- This is the upper pivot of a short rocker that steers the tilt linkage of a glazing crane's head.
- Datum: the rocker's mid-plane. The rocker is one steel plate, 12.7 mm thick, whose end is rounded to a 38 mm radius about the pivot.
- The pivot pin is 30 mm in diameter. It is held in two plates whose inner faces stand 45 mm either side of the datum.
- The joint runs on two standard wrapped bushes, 30 x 34 x 25 mm, one at each end.
- Load: up to 40 kN across the pin, with the tilt cylinder at relief pressure and the head fully up. The rocker swings through 100 degrees, slowly.
- Outdoors. 150 a year.

One thin plate has to stay square on a pin whose supports stand 90 mm apart, so the boss fills that gap. At 89 mm long it leaves 0.5 mm at each end, and it puts the bushes as far apart as they can go. They bear 40,000 / (2 x 25 x 30) = 27 MPa.

The boss works as a beam, loaded in the middle and carried at the bushes' centres, 32 mm out: 20 kN x 32 mm = 640 Nm. With 50 mm outside and a 34 mm bore, its section modulus is 9.6 cm3, so it bears 66 MPa. The plate keeps a rim of 13 mm round it.

It is turned from S355 bar, which welds well to the plate. Welding shrinks the bore, so the bushes' seat is bored to size afterwards. Chamfers of 0.6 mm lead the bushes in.

CAD program (CadQuery, mm):

```python
"""Rocker boss, along z from one end; the rocker's mid-plane lies at z = 44.5."""

import cadquery as cq

PIN_D = 30
PIN_BOSS_D = 50
PIN_BUSH = (PIN_D, 34, 25)
ROCKER_BOSS_L = 89


def sleeve(bore, d, length, c=1):
    """A ring with all four edges chamfered."""
    return (
        cq.Workplane("XY")
        .circle(d / 2)
        .circle(bore / 2)
        .extrude(length)
        .edges("%CIRCLE")
        .chamfer(c)
    )


length = ROCKER_BOSS_L

result = sleeve(PIN_BUSH[1], PIN_BOSS_D, length, 0.6)
```
